We need a gas distributor that stands upright behind a stack of 13 panels in a sealed carrier. Heights are from the carrier's underside. The panels are 1 mm thick at 20 mm pitch, the lowest underside at 43, and their rear edges are 15.5 mm in front of the distributor's axis. Dry nitrogen, 5 l/min, comes up from below and must reach all 14 spaces above, between and below the panels in nearly equal shares.

The lower end stands in a round hole of 12.3 mm in the floor, between heights 24 and 29.7, and the part is put in from below through that hole. A rubber cap with a bore of 11.4 mm closes and holds the upper end from 293 to 301. Charge must not build up near the glass. Washed in deionised water, dried at 70 °C. 6,000 a year.

A part that enters through a 12.3 mm hole and has the same section all the way up is a length of tube. I saw it from extruded PC ESD, 12 mm across with a 1.5 mm wall, from height 24.5 to 301. A mould would need a slender core 276 mm long for no gain.

Fourteen jets of 1.5 mm are drilled in a jig, all facing the panels: one at height 36, below the lowest panel, and one 7 mm above each panel's underside. The top jet, at 290, stays clear of the cap.

Equal shares need jets that are small against the bore. Their total is 14 x 1.77 = 25 mm², and the bore has 64 mm². The gas leaves at about 3.4 m/s but enters the tube at only 1.3, so the pressure along the tube hardly changes from jet to jet.

CAD program (build123d, mm):

```python
"""Diffuser. Leads the gas up behind the panels, and blows one jet into each space between them."""

from build123d import *

DATUM_Z = -1  # the plane from which the panels' places are set, 1 mm below the carrier's underside (z = 0)
SLOTS = 13
PITCH = 20
FIRST_SLOT = DATUM_Z + 44
SLOT_Z = [FIRST_SLOT + k * PITCH for k in range(SLOTS)]
TUBE_D = 12
TUBE_WALL = 1.5
TUBE_Z = (24.5, 301)
JET_D, JETS = 1.5, [FIRST_SLOT - 7] + [z + 7 for z in SLOT_Z]


def above(z):
    return Plane.XY.offset(z)


low, high = TUBE_Z
with BuildPart() as tube:
    with BuildSketch(above(low)):
        Circle(TUBE_D / 2)
        Circle(TUBE_D / 2 - TUBE_WALL, mode=Mode.SUBTRACT)
    extrude(amount=high - low)
    with BuildSketch(Plane.YZ):
        with Locations(*[(0, z) for z in JETS]):
            Circle(JET_D / 2)
    extrude(amount=-TUBE_D, mode=Mode.SUBTRACT)

result = tube.part
```
